Depths are from the beam's side face.

- Closes the hole through which a grease gun reaches a nipple on the slider inside an aluminium beam.
- Hole: 15 mm, through a wall that runs from 3 mm to 4.5 mm deep; over the top third of the hole the metal goes deeper.
- Seat in front of it, 3 mm deep: 18 mm round, with a side pocket 6 mm wide whose end lies 11 mm from the centre.
- A groove, 6 mm high and 1.5 mm deep, runs along the beam through the middle of the seat and its pocket.
- The nipple's head passes 9.5 mm deep, so nothing may reach that far.
- Nothing may stand out of the groove.
- Opened with a common screwdriver at each greasing. Dust outside, grease inside.
- 800 a year.

The head copies the seat with 0.1 mm of play: 17.8 mm round, with a lug 5.8 mm wide that reaches 10.9 mm from the centre. It is 1.5 mm thick, so it lies flush with the groove's floor. A screwdriver laid in the groove is pushed in at the lug's end, where the soft plastic gives way, and lifts the plug.

Behind the head a ring, 15.08 mm across with a 1.5 mm wall, presses into the hole. Its rib stands 0.3 mm higher. Over the lower two thirds it snaps in behind the 1.5 mm wall; above that the hole squeezes it. The ring is 3 mm long and ends 6 mm deep, which leaves 3.5 mm to the passing nipple.

TPE seals against dust, bends when it is levered out, and lets the rib be pulled from a simple two-part mould.

The model, in build123d:

```python
"""Service plug. A screwdriver laid in the side groove of the beam lifts it by its lug.

z = 0 is the back of the head, on the seat's floor 3 mm deep in the beam; z points out of the beam.
"""

from types import SimpleNamespace as Sizes
from build123d import *

COVER_RING = 3
COVER_WALL = 1.5
BARB = 0.3
PLASTIC_FIT = 0.08
SERVICE = Sizes(d=18, lug=(6, 11), z=46.5, seat=3, head=1.5, play=0.1, way=15, depth=13)
Z = Vector(0, 0, 1)


def outline_face(points):
    """A flat face through the points, whichever way round they run."""
    area = sum(a[0] * b[1] - a[1] * b[0] for a, b in zip(points, points[1:] + points[:1]))
    face = Face(Wire.make_polygon([(u, v, 0) for u, v in (points if area > 0 else points[::-1])]))
    return face.clean()


def turned(outline):
    """The half section (radius, z) of a round piece."""
    return Plane.XZ * outline_face(outline)


def pear(play):
    """The head of the service plug, or its seat; the lug points to -x."""
    width, tip = SERVICE.lug
    with BuildSketch() as outline:
        Circle(SERVICE.d / 2 - play)
        with Locations((-tip / 2, 0)):
            SlotOverall(tip - 2 * play, width - 2 * play)
    return outline.sketch


def barb(r, tip):
    """The ramp and rib that hold a soft cover in its bore."""
    return [(r - BARB / 2, tip), (r + BARB, tip + 1), (r + BARB, tip + 1.4), (r, tip + 1.4 + BARB)]


head, ring = pear(SERVICE.play), (SERVICE.way + PLASTIC_FIT) / 2
with BuildPart() as part:
    extrude(head, SERVICE.head, dir=Z)
    revolve(turned([(ring - COVER_WALL, 0), (ring - COVER_WALL, -COVER_RING), *barb(ring, -COVER_RING), (ring, 0)]), Axis.Z)

result = part.part
```
